A bellows has to be fixed to the front of a saddle that moves at 250 mm/s amid chips and coolant. From the saddle's top front edge and centre plane, M4 threads lie 11 mm back at ±56 and ±75 mm. That edge is relieved by 2 mm both ways between 47 and 85 mm out. A 90 mm wide plinth with a 4 mm root radius stands between the threads. The bellows' end collar is an arch 193 mm wide with a 12 mm band, from 28 below the edge to 3 above, and is glued to its holder. As the saddle advances it passes over a bearing block, 84 wide with its top 18 below the edge, and over rails that reach 76 out with their tops 28.5 below. On one side it also passes over an inductive limit switch of 2 mm range, 91 to 99 out, with its face 31 below. Sixty a year are wanted.

Whatever holds this end of the bellows travels over the bearing block and the rails, so it needs an opening from below. I cut a window 162 mm wide, up to 12 mm below the saddle's top. It clears the block by 6 mm in height, and the legs start 5 mm outside the rails. They end level with the collar, 3 mm above the limit switch and so beyond its 2 mm range.

The plinth takes the middle of the saddle's top, so two separate tabs are bent back over the edge instead of one strip. Each is 32 mm wide and starts 50 mm from the centre, 1 mm clear of the plinth's root radius. Two M4 screws hold each tab, with their heads open to the top. The relieved edge leaves room for the 2 mm inside radius, so the frame sits flat on both faces.

It is 2 mm DC01, laser-cut, bent and powder coated. Slots of 2 mm beside each tab keep the bends from tearing.

The part in build123d (millimetres):

```python
"""Rear bellows frame. Origin: the face toward the bellows, level with the top of its two tabs."""

from build123d import *

CLEARANCE = {4: 4.5, 5: 5.5, 6: 6.6, 8: 9, 10: 11}
SHEET, BEND_R = 2, 2
BEND_OUT = SHEET + BEND_R
RELIEF = 2
DOWN = (0, 0, -1)
AFT = (-1, 0, 0)
BOTH = (-1, 1)
DECK_H = 38
GUIDE_H = 30
SADDLE_X, SADDLE_Z = -183, DECK_H + GUIDE_H
SADDLE_T = 16
SADDLE_TOP = SADDLE_Z + SADDLE_T
TAB_SCREW_X, TAB_SCREW_YS = -194, (-75, -56, 56, 75)
BELLOWS_W = 193
BELLOWS_TOP = 87
BELLOWS_BOTTOM = 56
STRIP_W = 162
FRAME_WINDOW_Z = 72
TAB_YS, TAB_END, TAB_R = (50, 82), -203, 3
ON_END = (Align.CENTER, Align.CENTER, Align.MIN)


def toward(place, way):
    """A place whose z axis points along way."""
    return Plane(origin=place, z_dir=way).location


def outline(corners, plane=Plane.XY):
    """A sketch through corners (u, v) or (u, v, radius)."""
    with BuildSketch(plane) as sketch:
        Polygon(*[corner[:2] for corner in corners], align=None)
        for u, v, *radius in corners:
            if radius:
                fillet(sketch.vertices().sort_by_distance((u, v, 0))[0], radius[0])
    return sketch.sketch


def mirrored(half):
    """A whole outline from its half on the +u side."""
    return half + [(-u, *rest) for u, *rest in reversed(half)]


def pierce(d, places, way, depth):
    with Locations(*[toward(place, way) for place in places]):
        Cylinder(d / 2, depth, align=ON_END, mode=Mode.SUBTRACT)


def angle_section(u, v):
    """A bent sheet's section: outer corner at the origin, legs to u and to v."""
    a, b = SHEET * u / abs(u), SHEET * v / abs(v)
    return [(0, 0, BEND_OUT), (u, 0), (u, b), (a, b, BEND_R), (a, v), (0, v)]


GUARD_CORNER = BEND_OUT + 1  # the slots beside the tabs end so far below the tabs' top, 1 past the bend
REAR_FRAME_X, REAR_FRAME_Z = SADDLE_X + SHEET, SADDLE_TOP + SHEET
TAB_L = REAR_FRAME_X - TAB_END

top, foot, window = (z - REAR_FRAME_Z for z in (BELLOWS_TOP, BELLOWS_BOTTOM, FRAME_WINDOW_Z))
frame_outline = mirrored([(STRIP_W / 2, window), (STRIP_W / 2, foot), (BELLOWS_W / 2, foot), (BELLOWS_W / 2, top),
                          (TAB_YS[1] + RELIEF, top), (TAB_YS[1] + RELIEF, -GUARD_CORNER), (TAB_YS[0] - RELIEF, -GUARD_CORNER), (TAB_YS[0] - RELIEF, top)])
with BuildPart() as frame:
    extrude(outline(frame_outline, Plane.YZ), SHEET, dir=AFT)
    for s in BOTH:
        extrude(outline(angle_section(-TAB_L, -2 * BEND_OUT), Plane.XZ.offset(-s * TAB_YS[0])), TAB_YS[1] - TAB_YS[0], dir=(0, s, 0))
    fillet(frame.edges().filter_by(Axis.Z).group_by(Axis.X)[0], TAB_R)
    pierce(CLEARANCE[4], [(TAB_SCREW_X - REAR_FRAME_X, y, 0) for y in TAB_SCREW_YS], DOWN, SHEET)

result = frame.part
```
